- Job: the underside of a survey drone's centre wing, from x −630 to 630. Datum: mid-span on the chord plane, y aft.
- Section: NACA 2414, y −212 to 200, for x within ±145; then straight to 14.5% thick, y −135 to 200, at x ±630.
- The upper skin meets it on the chord plane.
- A fairing fills the leading edge within x ±145, ahead of y −168.
- Round pads pass through it: 16 mm at x ±38, y −40 and 136; 13 mm at x ±567 and ±593, y −35 and 98.
- Leads pass between y 23 and 83, within x ±23 and within 12 mm of x ±580.
- From x ±150 to ±554, stringers and a spar web support it every 42 mm or less; the last gap, to the trailing edge, is up to 49 mm.
- Air load at 4 g: 0.9 kPa. Spars and stringers carry most of the bending; the skins share it, at up to 2.6 MPa.
- Outdoors, sun and salt air, to 40 °C.
- 60 a year.

The skin has to hold a smooth section, carry air load between its supports and take its share of the wing's bending. ASA stands sunlight, and vacuum forming needs one simple tool, which suits 60 a year. A 1 mm sheet leaves a wall of 0.95 mm. Over the widest gap, 49 mm, 0.9 kPa gives 0.0009 × 49² / (2 × 0.95²) = 1.2 MPa. With 2.6 MPa from the wing's bending that makes 3.8 MPa at most, which is little for ASA: it yields near 40 MPa.

The tool runs about 4 mm past the chord plane. The router then trims the edge to 0.09 mm below that plane, half of the glue line to the upper skin.

The same routing cuts the leading-edge notch and the holes. The pads get 17 and 14 mm holes, so 0.5 mm is free all round. The lead openings run from y 20 to 88: 64 mm wide in the middle and 40 mm at each x ±580. Their corners have a 2.2 mm radius, which a small cutter can follow.

The model, in FreeCAD:

```python
"""Centre lower skin."""

import math

import FreeCAD as App
import Part
from FreeCAD import Vector

RIM = 0.09  # half the glue line between two shells
SHOULDER_REAR = -168
DUCT = (20, 88)
ROOT_X = 145
JOINT_X = 630
ROOT_FOIL, JOINT_FOIL = (-212, 200, 0.14), (-135, 200, 0.145)  # leading edge, trailing edge, thickness; the section is NACA 24xx
SKIN = 0.95  # as formed from 1 mm sheet
EDGE = 0.2  # half the room between the skins at the trailing edge
CAMBER = 0.02
CENTRE = ((-JOINT_X, *JOINT_FOIL), (-ROOT_X, *ROOT_FOIL), (ROOT_X, *ROOT_FOIL), (JOINT_X, *JOINT_FOIL))
WING_BOLT_X = 38
WING_BOLTS = [-40, 136]  # y
BOOM_X = 580
SADDLE_BOLT_X, SADDLE_BOLTS = 13, [-35, 98]  # y
ROUTED = 2.2  # radius in the corners of routed openings


def steps(a, b, count):
    return [a + (b - a) * k / count for k in range(count + 1)]


def foil(x, s, wall=0.0):
    """The point y + zj of the lower surface at s * s of the chord, wall under the skin."""
    def on_row(row):
        _, front, rear, thick = row

        def at(s):
            u, chord = s * s, rear - front
            half = 5 * thick * chord * (0.2969 * s - 0.126 * u - 0.3516 * u ** 2 + 0.2843 * u ** 3 - 0.1036 * u ** 4) + (SKIN + EDGE) * u
            mean = CAMBER * chord * ((0.8 * u - u * u) / 0.16 if u < 0.4 else (0.2 + 0.8 * u - u * u) / 0.36)
            return complex(front + u * chord, mean - half)

        way = at(s + 1e-5) - at(s - 1e-5)
        return at(s) + 1j * way / abs(way) * wall

    k = min(max(sum(row[0] <= x for row in CENTRE) - 1, 0), len(CENTRE) - 2)
    a, b = CENTRE[k:k + 2]
    return on_row(a) + (on_row(b) - on_row(a)) * (x - a[0]) / (b[0] - a[0])


def foil_run(x, wall=0.0, to=1.0):
    return [Vector(x, p.real, p.imag) for p in (foil(x, s, wall) for s in steps(0, math.sqrt(to), 18))]


def foil_half(x0, x1, wall=0.0, run_off=4.0):
    """The lower side of the panel, running on past the chord plane with draft, as its tool does."""
    rings = []
    for x in (x0, -ROOT_X, ROOT_X, x1):
        run = foil_run(x, wall, 1 - wall / 300)
        curve = Part.BSplineCurve()
        curve.interpolate(Points=run, Parameters=[float(k) for k in range(len(run))])
        rear = Vector(x, run[-1].y + 0.3, run_off + wall)
        front = Vector(x, run[0].y - 0.3, run_off + wall)
        rings.append(Part.Wire([
            curve.toShape(),
            Part.LineSegment(run[-1], rear).toShape(),
            Part.LineSegment(rear, front).toShape(),
            Part.LineSegment(front, run[0]).toShape(),
        ]))
    return Part.makeLoft(rings, True, True)


def opening(x0, x1, y0, y1):
    """A routed rectangle, its corners rounded, right through the skin."""
    box = Part.makeBox(x1 - x0, y1 - y0, 100, Vector(x0, y0, -50))
    return box.makeFillet(ROUTED, [e for e in box.Edges if e.BoundBox.ZLength > 1])


def hole(x, y, d):
    return Part.makeCylinder(d / 2, 100, Vector(x, y, -50))


# What the router cuts out of the skin
openings = [opening(-ROOT_X, ROOT_X, ROOT_FOIL[0] - 10, SHOULDER_REAR)]
openings += [opening(x - w, x + w, *DUCT) for x, w in ((0, 32), (BOOM_X, 20), (-BOOM_X, 20))]
openings += [hole(hand * WING_BOLT_X, y, 17) for hand in (1, -1) for y in WING_BOLTS]
openings += [hole(hand * BOOM_X + way * SADDLE_BOLT_X, y, 14) for hand in (1, -1) for way in (1, -1) for y in SADDLE_BOLTS]

x0, x1 = -JOINT_X + 0.2, JOINT_X - 0.2
shell = foil_half(x0, x1).cut(foil_half(x0 - 1, x1 + 1, SKIN))
shell = shell.cut(Part.makeBox(1300, 450, 20, Vector(-650, -230, -RIM)))
for tool in openings:
    shell = shell.cut(tool)

result = shell.removeSplitter()
Part.show(result)
```
